Hold a foam filter mat, 110 × 60 × 6 mm, against the inner face of a robot's service door, so that all the air leaving through the door's slots, a field 96 × 44 mm at its centre, passes through the mat. Two M4 screws come through the door 65 mm to each side of that centre and stand 5 mm out of its inner face; the door, 192 × 128 mm, lies from outside over an opening 156 mm wide and 92 high, and the holder must pass through that opening while it is fixed to the door. The only load is the mat's own spring, the air is at most warm and dusty, the mat is changed by hand, and 20 holders are needed a year.

Air takes the easy way round a loose mat, so the mat has to be pressed against the door over its whole area. A shallow tray does that: a pocket of 110 × 60 mm, 4.5 mm deep, squeezes the 6 mm foam by a quarter when the screws pull the rim onto the door.

The tray's floor is 3 mm thick and opens in four windows of 23 × 50 mm. The 3 mm bars between them keep the foam from bulging out, and the window field, 101 × 50 mm, covers the whole slot field.

The rim is 4 mm wide. At each end an ear carries a heat-set M4 insert at 65 mm, because threads in plain nylon would wear with each change of mat. Over the ears the frame is 142 mm long and 68 high, so it passes the opening with 7 mm to spare at each end.

Sintered PA12 gives pocket, bars and ears in one piece with no tool. It sits out of sight and stays unpainted.

CAD program (CadQuery, mm):

```python
"""Filter frame."""

import cadquery as cq

WALL = 3
FILTER, FILTER_POCKET, FILTER_SCREWS = (110, 60, 6), 4.5, (-65, 65)  # on the door
INSERTS = {3: (4, 5), 4: (5, 6)}  # thread: hole and length of the heat-set insert


def rounded_block(length, height, radius, depth):
    return (
        cq.Workplane("XY")
        .rect(length, height)
        .extrude(depth)
        .edges("|Z")
        .fillet(radius)
    )


def insert_holes(points, thread):
    hole, length = INSERTS[thread]
    return cq.Workplane("XY").pushPoints(points).circle(hole / 2).extrude(length + 3)


length, height, _ = FILTER
depth = FILTER_POCKET + WALL

lugs = (
    cq.Workplane("XY")
    .slot2D(FILTER_SCREWS[1] - FILTER_SCREWS[0] + 12, 12)
    .extrude(depth)
)
windows = (
    cq.Workplane("XY")
    .rarray(length / 4 - 1.5, 1, 4, 1)
    .rect(length / 4 - 4.5, height - 10)
    .extrude(depth)
    .edges("|Z")
    .fillet(3)
)

frame = (
    rounded_block(length + 8, height + 8, 7, depth)
    .union(lugs)
    .cut(windows)
    .cut(rounded_block(length, height, 4, FILTER_POCKET))
    .cut(insert_holes([(x, 0) for x in FILTER_SCREWS], 4))
)

result = frame
```
